A robot's wrist bends by a reducer on its right side. One part must take the turning output and lead it round the fixed reducer to the tilting hand. Positions are in mm from the wrist centre, y along the bend axis and negative to the right, x toward the tool.

1. Reducer output at y −152: Ø92 centring recess, nine M10 in three groups on Ø124.
2. Fixed reducer case, Ø208, between y −126 and −102. Behind it are screw heads within Ø204, to y −134, and a Ø172 nose, to y −146. Ahead of it the fixed wrist carries on at Ø208, past y −93. Nothing may touch them.
3. Hand: flat joint at y −93 with four M10 threads at x 133, z ±19 and ±51, and two Ø10 pins at x 144: a round one at z −35, and at z 35 a diamond pin, which bears only along x.
4. Torque peaks at 2,500 N m.
5. A Ø208 cap with six M6 on Ø186 covers the output screws. Grease must be able to leave near the axis.
6. A two-pin gauge sets the bend axis's zero. It needs a Ø6 hole on top at x 0, y −107, beside the one in the fixed wrist at y −85.

We need 1,500 a year, for dusty halls.

The torque has to go round a Ø208 case, so the natural shape is a cup. Its inside tapers from Ø228 at the rim, which leaves 8 to 9 mm round the case for the raw cast wall. The walls are 12 mm, and the outside is Ø252.

The cup's floor is 16 mm thick under the reducer's output and 13 mm outside it, where the cap's threads are, and has a 6 mm spigot for the reducer's recess. It takes the output screws, the threads for the cap and a grease outlet in the middle.

At the open rim an ear reaches forward to the hand. The peak torque crosses it as 2,500 / 0.133 = 19 kN, so the ear is solid and 44 mm thick under the screw heads, which sit in counterbores. The two pins fix its position, so the hand goes back in line after a repair.

I choose ductile iron, sand cast with drafted sides. Both faces are milled, the pin holes are reamed in a jig, and the rim's square edges are filed before painting.

The part in CadQuery (millimetres):

```python
"""Wrist drum."""

import math
import cadquery as cq

STOCK = 3  # on cast faces that are machined
PLAY = 0.04
LEAD = 0.8
M10_CLEAR = 11
DOWEL_D = 10
DOWEL_L = 30
DOWEL_HOLE = DOWEL_L / 2 + 2
GAUGE_D = 6  # one on each side of every joint: a two-pin gauge drops into the pair at the axis's zero
RV45_OUT, RV45_HUB, RV45_RECESS = 50, 146, 92
RV45_OUT_PCD, RV45_GROUP, RV45_STEP = 124, 3, 28
SPIGOT_H = 6  # of a link, in the carrier's recess
J5_FACE = -102
DRUM_R, DRUM_WALL, DRUM_RIM, DRUM_PLATE = 126, 12, -93, 16
EAR_HOLES, EAR_T = [(133, z) for z in (-51, -19, 19, 51)], 44
EAR_DOWELS = [(144, -35), (144, 35)]
CAP_PCD = 186


def polar(r, degrees):
    return (r * math.cos(math.radians(degrees)), r * math.sin(math.radians(degrees)))


def carrier_holes():
    """Three groups, between the crankshafts."""
    return [polar(RV45_OUT_PCD / 2, third + (k - (RV45_GROUP - 1) / 2) * RV45_STEP)
            for third in (0, 120, 240) for k in range(RV45_GROUP)]


def turned(profile):
    """Revolves a profile (r, y) about the y axis."""
    return cq.Workplane("XY").polyline(profile).close().revolve(360, (0, 0, 0), (0, 1, 0))


rim = DRUM_RIM + STOCK
plate = J5_FACE - RV45_OUT
DRUM_BACK = plate - DRUM_PLATE
EAR_BACK = DRUM_RIM - EAR_T

# The ear: a band round three circles, drafted towards the back
lean = math.degrees(math.atan2(48, 114) + math.acos((98 - 27) / math.hypot(114, 48)))
u, v = polar(98, lean)
s, t = polar(27, lean)
ear = (
    cq.Workplane("XZ", origin=(0, rim, 0))
    .moveTo(20 + u, v)
    .threePointArc((20 - 98, 0), (20 + u, -v))
    .lineTo(134 + s, -48 - t)
    .tangentArcPoint((134 + 27, -48), relative=False)
    .lineTo(134 + 27, 48)
    .tangentArcPoint((134 + s, 48 + t), relative=False)
    .close()
    .extrude(68, taper=4)
    .faces("<Y").edges().fillet(14)
)

skin = (
    turned([(0, DRUM_BACK - STOCK), (DRUM_R - 4, DRUM_BACK - STOCK), (DRUM_R, rim), (0, rim)])
    .faces("<Y").edges().fillet(20)
)

# The room inside, with the carrier's face and spigot
spigot_r = (RV45_RECESS - PLAY) / 2
room = (
    turned([
        (0, plate + SPIGOT_H),
        (spigot_r - LEAD, plate + SPIGOT_H),
        (spigot_r, plate + SPIGOT_H - LEAD),
        (spigot_r, plate),
        (RV45_HUB / 2 + 2.5, plate),
        (RV45_HUB / 2 + 5, plate - 3),
        (DRUM_R - DRUM_WALL - 4, plate - 3),
        (DRUM_R - DRUM_WALL, rim + 1),
        (0, rim + 1),
    ])
    .faces("<Y").edges(cq.selectors.RadiusNthSelector(-1)).fillet(8)
)

# Rim, ear and cap face are machined flat
machined = cq.Workplane("XZ", origin=(0, DRUM_RIM, 0)).rect(400, 400).extrude(DRUM_RIM - DRUM_BACK)
drum = ear.union(skin).cut(room).intersect(machined)

# Carrier screws, cap screws, grease port and ear screws, all from the back
back = cq.Workplane("XZ", origin=(0, DRUM_BACK, 0))
drum = (
    drum.copyWorkplane(back)
    .pushPoints(carrier_holes()).hole(M10_CLEAR)
    .copyWorkplane(back)
    .polarArray(CAP_PCD / 2, 30, 360, 6).hole(6)
    .copyWorkplane(back)
    .pushPoints([(0, 0)]).cboreHole(9, 10, 11)
    .copyWorkplane(back)
    .pushPoints(EAR_HOLES).cboreHole(M10_CLEAR, 20, EAR_BACK - DRUM_BACK)
)

# Pin seats
pin_seat = turned([
    (0, DRUM_RIM),
    (DOWEL_D / 2, DRUM_RIM),
    (DOWEL_D / 2, DRUM_RIM - DOWEL_HOLE),
    (0, DRUM_RIM - DOWEL_HOLE - DOWEL_D / 2 / math.tan(math.radians(59))),
])
for x, z in EAR_DOWELS:
    drum = drum.cut(pin_seat.translate((x, 0, z)))

# Gauge hole, through the wall
gauge = (
    cq.Workplane("XY", origin=(0, DRUM_RIM - 14, DRUM_R))
    .circle(GAUGE_D / 2)
    .extrude(-(DRUM_WALL + 3))
)
drum = drum.cut(gauge)

result = drum
```
